One side of the robot's wrist holds a small strain wave reducer. Its input shaft comes out through a cap, which we need from you: it carries the shaft's outer bearing and closes the grease in.

Datum: the outer face of the reducer's fixed ring, outward positive. The ring is 60 across and has eight M3 clearance holes on a circle of 54. The housing's 60 bore continues 2.5 past it. The bearing, 8 × 16 × 5, belongs at −0.5 to 4.5, with a 10 × 16 × 4 lip seal inside it. The spinning wave generator has a recess 26 across that goes down to −5. A belt pulley, 32 across, starts at 5.8; its hub, 11.5 across, reaches in to the bearing.

The belt works with up to 53 N, at 4,500 rpm, and the reducer warms by about 30 K. The bearing alone fixes the shaft lengthwise. Old grease must get out. Make 3,000 a year.

There are barely 11 mm between generator and pulley, so the cap nests into both neighbours. It is turned in 6061-T6, 9.8 high. Spigot and bearing seat come from one chucking, which centres the shaft in the reducer.

A nose 22 across and 4.5 long dips into the generator's recess, with 2 mm of air round it and 0.5 at its end. It holds the seal and part of the bearing. A lip with a 13.5 opening stops the bearing at 4.5. The cap's top ends at 5.3, half a millimetre short of the pulley.

The flange fills the housing's bore, 60 by 2.5, so the M3 screws clamp cap and ring together. Liquid gasket under the flange seals that joint.

Aluminium grows more than the bearing's steel: 16 × 11 × 10⁻⁶ × 30 = 0.005 mm. The seat is drawn 0.012 under size, which leaves 0.007 when warm. But that is the tight limit of K7, which runs to 0.006 over size, and such a seat is loose. Only the seat's hold keeps the bearing from sliding inward, so its outer ring is set in retaining compound. An M5 thread through the flange, 19 from the axis, lets the old grease out and takes a plug.

The part in CadQuery (millimetres):

```python
"""Bend cap. z points outward; the datum, the outer face of the reducer's fixed ring, is at z = 47."""

import cadquery as cq

SLIP = 0.04
WARM_PRESS = {13: 0.012, 16: 0.012, 28: 0.02, 72: 0.05}  # off a bearing's seat in aluminium, by its size: the tight limits of K7, K7, M7 and P7. Retaining compound holds the ring where a seat comes out wider
CLEAR = {3: 3.4, 4: 4.5, 5: 5.5, 6: 6.6, 8: 9, 10: 11, 16: 18}

SMALL_BEARING = (8, 16, 5)
SPLINE_SEAT = 41
SPLINE_D = 60
SPLINE_TOP = SPLINE_SEAT + 6


def in_aluminium(bearing):
    return bearing[1] - WARM_PRESS[bearing[1]]


BREAK = 0.3  # chamfer at every outside corner, as a lead-in

SMALL_SEAT = SPLINE_TOP - 0.5
SMALL_SEAL = (10, 16, 4)
SMALL_FACE = SMALL_SEAT + SMALL_BEARING[2]
CAP_FACE, CAP_TOP, CAP_OUTLET = SPLINE_TOP + 2.5, SMALL_FACE + 0.8, (19, 0)
CAP_FROM = SMALL_SEAT - SMALL_SEAL[2]

hub_r = 22 / 2
flange_r = (SPLINE_D - SLIP) / 2
boss_r = 47 / 2
seat_r = in_aluminium(SMALL_BEARING) / 2
lip_r = 13.5 / 2
lip_break = min(BREAK, (CAP_TOP - SMALL_FACE) / 3)

half_section = [
    # outside, upwards
    (hub_r - BREAK, CAP_FROM),
    (hub_r, CAP_FROM + BREAK),
    (hub_r, SPLINE_TOP),
    (flange_r - BREAK, SPLINE_TOP),
    (flange_r, SPLINE_TOP + BREAK),
    (flange_r, CAP_FACE - BREAK),
    (flange_r - BREAK, CAP_FACE),
    (boss_r, CAP_FACE),
    (boss_r, CAP_TOP - BREAK),
    (boss_r - BREAK, CAP_TOP),
    # bore, downwards
    (lip_r + lip_break, CAP_TOP),
    (lip_r, CAP_TOP - lip_break),
    (lip_r, SMALL_FACE + lip_break),
    (lip_r + lip_break, SMALL_FACE),
    (seat_r, SMALL_FACE),
    (seat_r, CAP_FROM + BREAK),
    (seat_r + BREAK, CAP_FROM),
]

cap = cq.Workplane("XZ").polyline(half_section).close().revolve(360, (0, 0), (0, 1))

# screw holes
screw_holes = (
    cq.Workplane("XY", origin=(0, 0, SPLINE_TOP))
    .polarArray(54 / 2, 0, 360, 8)
    .circle(CLEAR[3] / 2)
    .extrude(CAP_FACE - SPLINE_TOP)
)

# grease outlet
grease_outlet = (
    cq.Workplane("XY", origin=(0, 0, SPLINE_TOP))
    .center(*CAP_OUTLET)
    .circle(5 / 2)
    .extrude(CAP_TOP - SPLINE_TOP)
)

result = cap.cut(screw_holes).cut(grease_outlet)
```
